A toy robot sees obstacles with an infrared emitter and receiver in a small two-part case. The lower part exists; design the upper one, 60,000 a year.

Datum: x = 0 midway between the two eyes, y = 0 at the front face, z = 0 at the joint.

- *Lower part:* outline x = -19 to 13.4, y = 0 to 19 mm, corners 3.5. Posts at (-15.3, 3.7) and (9.7, 15.3) end at the joint with 3.7 mm spigots 0.9 high and pilot holes for 2.2 × 6.5 mm screws. The front wall has the lower halves of two 4.2 mm windows, at x = ±4. Inside, two 1.8 mm slots for the board's ends and a 1.2 mm rib at x = 0, from the front wall to 0.2 mm short of the board, reach up to the joint.
- *Board:* 19 × 10 × 1.6 mm, centred on x = 0, upright at y = 7.4 to 9, half of it above the joint.
- *Eyes:* 3 mm across, at x = ±4 on the joint plane, looking forward.
- *Leads:* three 1.4 mm wires, side by side, leave over the flat rim at x = -19, y = 13.

Light must not pass straight from emitter to receiver inside the case, and a pull on the leads must not reach the board.

Black ABS keeps stray light out, and injection moulding forms every feature in one straight pull. The lid is a tub with 1.5 mm walls, 6.7 mm high, which clears the 5 mm of board above the joint.

Each eye looks through a 4.2 mm window that is half in each part, so neither needs a slide. Between the eyes a 1.2 mm rib runs from the front wall to within 0.2 mm of the board and shades the receiver from the emitter.

Two slots, 1.8 mm wide, hold the board's ends, so the board needs no screws. The case's own two screws sit in sunk wells with 2.4 mm between head and joint, leaving about 4 mm of thread in the posts. Recesses for the spigots line the halves up.

The notch for the leads is 1.3 mm deep for 1.4 mm wires. Closing the case squeezes them by only 0.1 mm. A wire 0.1 mm under size is not gripped at all, so the notch alone doesn't keep a pull from the board. A 2.5 mm cable tie does, pulled tight round all three just inside the rim, with slack between it and the board. Wires and tie together are over 3 mm thick, too much for the notch, so the case's wall takes the pull. The tie's head points down into the lower part, since the lid has only 5.2 mm of room above the joint.

The model, in OpenSCAD:

```openscad
// Sensor lid. The front face is y = -23 here and the joint z = 7.9: the brief's y less 23, and its z plus 7.9.

$fn = 96;
eps = 0.01;

PITCH = 8;
DRAFT = 1;
CORE_DRAFT = 0.6;
WALL = 1.5;
PLAY = 0.1;
SCREW_HOLE = 2.5;
SCREW_WELL = 4.7;
WELL_BOSS = 6.9;
SPIGOT = 3.7;
SCREW_SEAT = 2.4;  // from a joint face to the screw's head
SENSOR_X = [-19, 13.4];
SENSOR_Y = [-23, -4];
SENSOR_Z = 14.6;
SENSOR_SEAM = PITCH - PLAY;
SENSOR_EYES = 4;
SENSOR_BOARD_Y = -15.6;
SENSOR_BOARD = [19, 10];
SENSOR_CORNER = 3.5;
SENSOR_WINDOW = 4.2;
SENSOR_LEAD_Y = -10;
SENSOR_NOTCH = [[SENSOR_X[0] - 1, SENSOR_X[0] + 2], [SENSOR_LEAD_Y - 2.4, SENSOR_LEAD_Y + 2.4]];
SENSOR_SCREWS = [[-15.3, -19.3], [9.7, -7.7]];
BOARD = 1.6;
WIRE = 1.4;
SIDES = [-1, 1];

// A block over the ranges x and y at z0; it narrows on the way to z1 by its draft.
module pad(x, y, z0, z1, draft = DRAFT) {
    size = [abs(x[1] - x[0]), abs(y[1] - y[0])];
    h = abs(z1 - z0);
    inset = 2 * h * tan(draft);
    translate([(x[0] + x[1]) / 2, (y[0] + y[1]) / 2, z0])
        mirror([0, 0, z1 < z0 ? 1 : 0])
            linear_extrude(height = h, scale = [1 - inset / size[0], 1 - inset / size[1]])
                square(size, center = true);
}

// The same, upward only, with its upright edges rounded to r at z0.
module round_pad(x, y, z0, z1, r, draft = DRAFT) {
    h = z1 - z0;
    hull()
        for (cx = [x[0] + r, x[1] - r], cy = [y[0] + r, y[1] - r])
            translate([cx, cy, z0])
                cylinder(h = h, r1 = r, r2 = r - h * tan(draft));
}

// A cored hole or a boss, d across at z0, that widens toward z1.
module bore(d, at, z0, z1) {
    h = abs(z1 - z0);
    translate([at[0], at[1], z0])
        mirror([0, 0, z1 < z0 ? 1 : 0])
            cylinder(h = h, r1 = d / 2, r2 = d / 2 + h * tan(CORE_DRAFT));
}

// The holes of the well in which a screw's head lies, open to the outside at skin.
module screw_well(at, joint, skin) {
    bore(SCREW_WELL, at, joint + SCREW_SEAT, skin + 1);
    bore(SCREW_HOLE, at, joint, joint + SCREW_SEAT + eps);
    bore(SPIGOT + PLAY, at, joint + 1, joint - PLAY);
}

// A tub from the seam to skin, with half of each window and a slot for each end of the board.
module sensor_half(skin) {
    y0 = SENSOR_Y[0];
    floor_z = skin - WALL;
    half = SENSOR_BOARD[0] / 2;

    difference() {
        union() {
            difference() {
                round_pad(SENSOR_X, SENSOR_Y, SENSOR_SEAM, skin, SENSOR_CORNER);
                round_pad([SENSOR_X[0] + WALL, SENSOR_X[1] - WALL], [y0 + WALL, SENSOR_Y[1] - WALL],
                          SENSOR_SEAM - eps, floor_z, SENSOR_CORNER - WALL);
            }
            for (side = SIDES)
                pad([side * (half - 1.2), side * (half + 3)],
                    [SENSOR_BOARD_Y - 1.4, SENSOR_BOARD_Y + BOARD + 1.4],
                    SENSOR_SEAM, floor_z + PLAY, -CORE_DRAFT);
        }
        for (side = SIDES) {
            pad([side * (half - 3), side * (half + PLAY)],
                [SENSOR_BOARD_Y - PLAY, SENSOR_BOARD_Y + BOARD + PLAY],
                SENSOR_SEAM + SENSOR_BOARD[1] / 2 + PLAY, SENSOR_SEAM - eps, -CORE_DRAFT);
            translate([side * SENSOR_EYES, y0 - 1, SENSOR_SEAM])
                rotate([-90, 0, 0])
                    cylinder(h = 3, d = SENSOR_WINDOW);
        }
    }
    // shades the receiver, right up to the board
    pad([-0.6, 0.6], [y0 + 1, SENSOR_BOARD_Y - 0.2], SENSOR_SEAM, floor_z + PLAY, -CORE_DRAFT);
}

module lid() {
    difference() {
        union() {
            sensor_half(SENSOR_Z);
            for (at = SENSOR_SCREWS)
                bore(WELL_BOSS, at, SENSOR_SEAM, SENSOR_Z - 1);
        }
        for (at = SENSOR_SCREWS)
            screw_well(at, SENSOR_SEAM, SENSOR_Z);
        // for the leads; a cable tie round them, just inside the wall, takes a pull
        pad(SENSOR_NOTCH[0], SENSOR_NOTCH[1], SENSOR_SEAM - eps, SENSOR_SEAM + WIRE - PLAY, 3);
    }
}

lid();
```
